A display rover carries a make-believe sun sensor on its side, where visitors see it from less than a metre. Design its round body. It is bonded to the middle of a flat plate, 164 × 128 mm, and the plate's face is the datum. A 3 mm white lead comes down on its centre and ends 10 mm above the plate. Three 1.5 mm black wires end against its rim, 2 mm above the plate. Nothing is sensed and no load acts beyond a curious finger. The surroundings are dry and dusty, and two bodies are needed a year.

Since nothing works inside, the part is all surface, and printed PA12 with paint gives that without a tool. The base is a disc 36 mm across and 5 mm thick. Its flat underside offers about 1,000 mm² for the glue, and its upright rim is where the three thin wires end. Against a plain rim each wire has only its end face of 1.8 mm² for glue, and a finger plucks it off. So the rim has three blind holes to glue them into, 2 mm wide and 2 mm deep, 2 mm above the plate, at 172°, 235° and 305° anticlockwise from the right. In them each wire has about 11 mm² for glue. They go no deeper because the nearest aperture is then only 1.2 mm away.

A 14 mm boss rises to 10 mm, the height at which the white lead ends. A blind hole there, 3.5 mm wide and 4 mm deep, is the lead's port: the 3 mm lead runs on down to its floor and is glued in. A lead that ends at the mouth of a 6 mm hole touches nothing, with 1.5 mm of air all round and 4 mm below, and a finger pushes it about. The wiring's designer is asked to run the lead 4 mm deeper, with its end upright where it now slants in at 36° to the plate, and to cut each thin wire 2 mm longer.

Round the boss lie eight blind holes of 4 mm on a 26 mm circle, as apertures. They are 3 mm deep and leave 2 mm of floor, so no glue can come up through them. The upper edges of disc and boss have 1 mm chamfers.

The part in OpenSCAD (millimetres):

```openscad
// Sun sensor.

$fn = 96;

eps = 0.01;

base_d = 36;
base_h = 5;
boss_d = 14;
top = 10;
chamfer = 1;

hole_pcd = 26;
hole_count = 8;
hole_d = 4;
hole_depth = 3;

lead_d = 3.5;
lead_depth = 4;

socket_d = 2;
socket_depth = 2;
socket_z = 2;
socket_turns = [172, 235, 305];

// A hole that goes down from the origin
module drill(d, depth) {
    translate([0, 0, -depth])
        cylinder(d = d, h = depth + eps);
}

module body() {
    rotate_extrude()
        polygon([
            [0, 0],
            [base_d / 2, 0],
            [base_d / 2, base_h - chamfer],
            [base_d / 2 - chamfer, base_h],
            [boss_d / 2, base_h],
            [boss_d / 2, top - chamfer],
            [boss_d / 2 - chamfer, top],
            [0, top]
        ]);
}

difference() {
    body();

    for (k = [0 : hole_count - 1])
        rotate([0, 0, k * 360 / hole_count])
            translate([hole_pcd / 2, 0, base_h])
                drill(hole_d, hole_depth);

    // the white lead is glued in
    translate([0, 0, top])
        drill(lead_d, lead_depth);

    // Sockets for the thin wires, 2 deep in the rim; the drill starts 1 outside it
    for (turn = socket_turns)
        rotate([0, 0, turn])
            translate([base_d / 2 + 1, 0, socket_z])
                rotate([0, 90, 0])
                    drill(socket_d, socket_depth + 1);
}
```
